- Covers the rear of a spraying drone's top deck, round the battery. 300 a year.
- Datum: the piece's own frame, on the deck's top face; y = 0 at the aircraft's middle, tail at −y; mm.
- Meets the lower shell at z = −15, where the outline is 177 half wide at y = −120, 172.5 at −250 and 120 at −311, with its tip at −320.
- Four M4 threads in the deck, at (±138, −152) and (±130, −244).
- The battery, 176 x 106 at (0, −201), is lifted out upward many times a day. Its socket and latch stand beside it, out to 115 from the middle.
- The tank's end face stands at y = −135, and the tank lifts out upward.
- Arm blocks, 52 wide, leave under the deck through the side walls near (±170, −228).
- Loads: handling only. Sun, pesticide and daily hosing.

The cover must hug the deck and stay clear of a pack that is swapped all day. I mould it in ASA, for weather, with a 2.5 mm wall and 2 degrees of draft from the seam.

Its top is only 10 mm above the deck. The opening is 234 mm wide, runs to y = −258 and is open toward the middle of the aircraft. That leaves 2 mm beside the latch and 4 mm behind the pack, so nothing catches as the pack comes up.

At each screw the top dips into a well whose 2.5 mm floor lies on the deck. The screw therefore clamps plastic against metal instead of pulling a raised skin down, and a short M4 × 8 is enough. The upper edge is bevelled by 5 mm. Notches from the rim upward clear the arm blocks, so the cover drops straight on after the arms are in place.

CAD program (build123d, mm):

```python
"""Tail cover. z is measured from the floor, so the deck's top face is at z = 488. The tail points to -y: the front arms stand in for the rear ones, which lie alike once the cover is turned round in place."""

import functools
import math
from build123d import *

ROTOR_XY = 614  # each rotor axis from the middle, along x and along y
ARM_Z = 460  # the arm tubes' axes over the floor
ARM_ANGLE = 41  # between an arm and the x axis
ARM_LENGTH = 507  # from the hinge's joint face to the rotor axis
HINGE_ROLL = 20  # the fold pins lean: front arms sink as they fold, rear arms rise
CORNERS = {"front right": (-1, -1), "front left": (1, -1), "rear right": (-1, 1), "rear left": (1, 1)}
ROLLS = (HINGE_ROLL, 180 - HINGE_ROLL, 180 + HINGE_ROLL, -HINGE_ROLL)
CLEAR = {3: 3.4, 4: 4.5, 5: 5.5, 6: 6.6}  # clearance holes, ISO 273 medium
FRAME_H = 50  # between the decks
DECK_T = 3
UPPER_Z = ARM_Z + FRAME_H / 2 + DECK_T  # top of the upper deck
SHELL_WALL, SHELL_DRAFT = 2.5, 2
RIM_Z = 473
TAIL_Z = 498
SHELL_BACK, NOSE_Y = 140, 320  # from the middle to a shell's open end and to its tip
SHELL_PLAN = [(177, 120), (175.5, 190), (172.5, 250), (167, 279), (152, 299), (120, 311), (60, 318)]  # half width, distance from the middle
TAIL_BOSSES = [(x * side, y) for x, y in ((138, -152), (130, -244)) for side in (-1, 1)]
TAIL_WELL = (117, 258)  # opening round the battery
ROOT_W = 52
UP = (Align.CENTER, Align.CENTER, Align.MIN)
CUT = Mode.SUBTRACT


def sin(degrees):
    return math.sin(math.radians(degrees))


def cos(degrees):
    return math.cos(math.radians(degrees))


def tan(degrees):
    return math.tan(math.radians(degrees))


def outline(points, plane=Plane.XY):
    """A polygon on a plane; a third number rounds that corner."""
    area = sum(p[0] * q[1] - p[1] * q[0] for p, q in zip(points, [*points[1:], points[0]]))
    with BuildSketch(plane) as sketch:
        Polygon(*[p[:2] for p in (points if area > 0 else points[::-1])], align=None)
        for radius in sorted({p[2] for p in points if len(p) > 2}):
            fillet([sketch.vertices().sort_by_distance((*p[:2], 0))[0] for p in points if len(p) > 2 and p[2] == radius], radius)
    return sketch.sketch


def mirrored(half):
    """The points of a half outline and their images across the second axis."""
    return [*half, *[(-p[0], *p[1:]) for p in half[::-1]]]


HEADINGS = [math.degrees(math.atan2(y * sin(ARM_ANGLE), x * cos(ARM_ANGLE))) for x, y in CORNERS.values()]
MOTORS = [Pos(x * ROTOR_XY, y * ROTOR_XY, ARM_Z) * Rot(0, 0, heading) for (x, y), heading in zip(CORNERS.values(), HEADINGS)]
ARMS = [motor * Pos(-ARM_LENGTH, 0, 0) for motor in MOTORS]
SIDES = [1 if cos(roll) > 0 else -1 for roll in ROLLS]  # 1 where the notch is wider on the arm's +y side


def shell_plan(z, inset, slope=0):
    """The outline that the cover shares with the lower shell, at a height; it is widest at the seam, and may rise toward the middle of the aircraft."""
    half = [(x, -y) for x, y in SHELL_PLAN]
    guide = Edge.make_spline([Vector(*p) for p in [*half, (0, -NOSE_Y), *mirrored(half)[len(half):]]])
    points = []
    for k in range(33):
        at = guide.position_at(k / 32)
        high = z + slope * (at.Y + NOSE_Y)
        at += guide.tangent_at(k / 32).cross(Vector(0, 0, inset + abs(high - RIM_Z) * tan(SHELL_DRAFT)))
        points.append(Vector(at.X, at.Y, z + slope * (at.Y + NOSE_Y)))
    return Face(Wire([Edge.make_spline(points, parameters=list(range(33))), Edge.make_line(points[-1], points[0])]))


def arm_notches(floor, mouth):
    """Room for both hinge blocks in a shell's wall, between two heights."""
    draft = abs(mouth - floor) * tan(SHELL_DRAFT + 1)
    with BuildPart() as notches:
        for arm, side in zip(ARMS[:2], SIDES):
            corners = [(-side * (ROOT_W / 2 + 1), floor), (side * (ROOT_W / 2 + 5), floor), (side * (ROOT_W / 2 + 5 + draft), mouth), (-side * (ROOT_W / 2 + 1 + draft), mouth)]
            extrude(outline([(y, z - ARM_Z) for y, z in corners], Plane(arm * Plane.YZ.offset(-82).location)), 45, both=True)
    return notches.part


def open_end(floor, rim):
    """All that lies behind the cover's open end, which leans in from the seam."""
    with BuildPart() as end:
        extrude(outline([*[(-SHELL_BACK - abs(z - RIM_Z) * tan(2 * SHELL_DRAFT) * side, z) for z, side in ((rim, -1), (floor, 1))], (0, floor), (0, rim)], Plane.YZ), 200, both=True)
    return end.part


@functools.cache
def tail_body(inset=0):
    with BuildPart() as body:
        loft([shell_plan(RIM_Z - inset, inset - 2 * inset * tan(SHELL_DRAFT)), shell_plan(TAIL_Z - 5 - 0.4 * inset, inset), shell_plan(TAIL_Z - inset, 5 + 0.4 * inset)], ruled=True)
        with Locations(*[(x, y, UPPER_Z + SHELL_WALL - inset) for x, y in TAIL_BOSSES]):  # wells for the screws
            Cone(4.4 + inset, 4.9 + inset, 15, align=UP, mode=CUT)
    return body.part


with BuildPart() as cover:
    add(tail_body())
    add(tail_body(SHELL_WALL), mode=CUT)
    add(open_end(TAIL_Z + 1, RIM_Z - 2), mode=CUT)
    extrude(outline(mirrored([(TAIL_WELL[0], -100), (TAIL_WELL[0], -TAIL_WELL[1], 12)]), Plane.XY.offset(UPPER_Z)), 15, mode=CUT)
    add(arm_notches(UPPER_Z + 3, RIM_Z - 1), mode=CUT)
    with Locations(*[(x, y, UPPER_Z) for x, y in TAIL_BOSSES]):
        Cylinder(CLEAR[4] / 2, 10, mode=CUT)

result = cover.part
```
